The handwheel that raises our grinder's wheel head sits on the column's right side. Its shaft needs a bearing housing, 300 a year.

The column offers a flat pad with a 44 mm bore through a wall 18 thick; take the pad's face and the bore's axis as datum. The pad's nearest edges lie 36 from that axis, and round the bore it has three M5 threads, 10 deep, on a circle of 57. Inside, a bevel pinion on the shaft's end has its back 138 from the pad. Outside, the handwheel's hub starts 10 from the pad.

The shaft runs in two sealed bearings, 17 x 35 x 10. The handwheel's nut clamps their inner rings against a spacer 112 long, and none of that force may reach the balls. Lifting the 490 N head by 1 mm a turn, with the screw at about one fifth efficiency, takes 490 x 0.001 / (2π x 0.2) = 0.4 N m.

The pinion must stay true to its gear. The outer end stands in abrasive dust.

The torque is slight, so alignment decides the shape. The bearings should stand far apart, and one of them close to the pinion. The housing is therefore a long barrel, with a 10 mm flange outside the pad and 122 inside. Its inner end stops 16 short of the pinion's back, and the bearings' middles are 122 apart.

Everything is round, so it is turned from C45 bar and needs no pattern. The barrel is 43.98 across, which centres it in the column's 44 mm bore. Round the bearings 4.5 mm of wall remain.

Each bearing sits in a 35 mm seat at one end, against a land bored to 30. The land is 112 long, as is the spacer. Inner and outer rings thus stand equally far apart, and the nut's force passes through the inner rings alone. This holds only while the spacer is not the shorter of the two, or the nut squeezes the balls: turn the land to between 111.95 and 112.00, and the spacer to between 112.00 and 112.05.

The flange is 70 across, with three M5 screws whose heads are sunk.

CAD program (CadQuery, mm):

```python
"""Elevating housing. Z is the bore's axis and points outward; z = 0 is the flange's outer face, and the column's pad lies at z = -10."""

import cadquery as cq

CLEAR = {3: 3.4, 4: 4.5, 5: 5.5, 6: 6.6, 8: 9, 10: 11, 12: 13.5}
COUNTERBORE = {4: 8, 5: 10, 6: 11, 8: 15, 12: 20}
SINK = {d: d + 0.5 for d in COUNTERBORE}
SLIP = 0.02
PILOT_D = 44
BEARING_D = 35
BEARING_W = 10
LAND_D = 30
LIFT_FLANGE, LIFT_FLANGE_D, LIFT_HOUSING_L, LIFT_CIRCLE = 10, 70, 132, 57


def turned(profile):
    """Revolves (diameter, z) about Z."""
    return cq.Workplane("XZ").polyline([(d / 2, z) for d, z in profile]).close().revolve(360, (0, 0), (0, 1))


def bearing_bore(length):
    """Two seats for 6003 with a land between them, from the inner end to z = 0."""
    return [(BEARING_D + 1, -length), (BEARING_D, 0.5 - length), (BEARING_D, BEARING_W - length), (LAND_D, BEARING_W - length),
            (LAND_D, -BEARING_W), (BEARING_D, -BEARING_W), (BEARING_D, -0.5), (BEARING_D + 1, 0)]


HOUSING_PILOT = [(PILOT_D - 2, -LIFT_HOUSING_L), (PILOT_D - SLIP, 1 - LIFT_HOUSING_L), (PILOT_D - SLIP, -LIFT_FLANGE), (LIFT_FLANGE_D, -LIFT_FLANGE)]

housing = (
    turned([(LIFT_FLANGE_D, 0), *HOUSING_PILOT[::-1], *bearing_bore(LIFT_HOUSING_L)])
    .copyWorkplane(cq.Workplane("XY"))
    .polarArray(LIFT_CIRCLE / 2, 0, 360, 3)
    .cboreHole(CLEAR[5], COUNTERBORE[5], SINK[5], LIFT_FLANGE)
)

result = housing
```
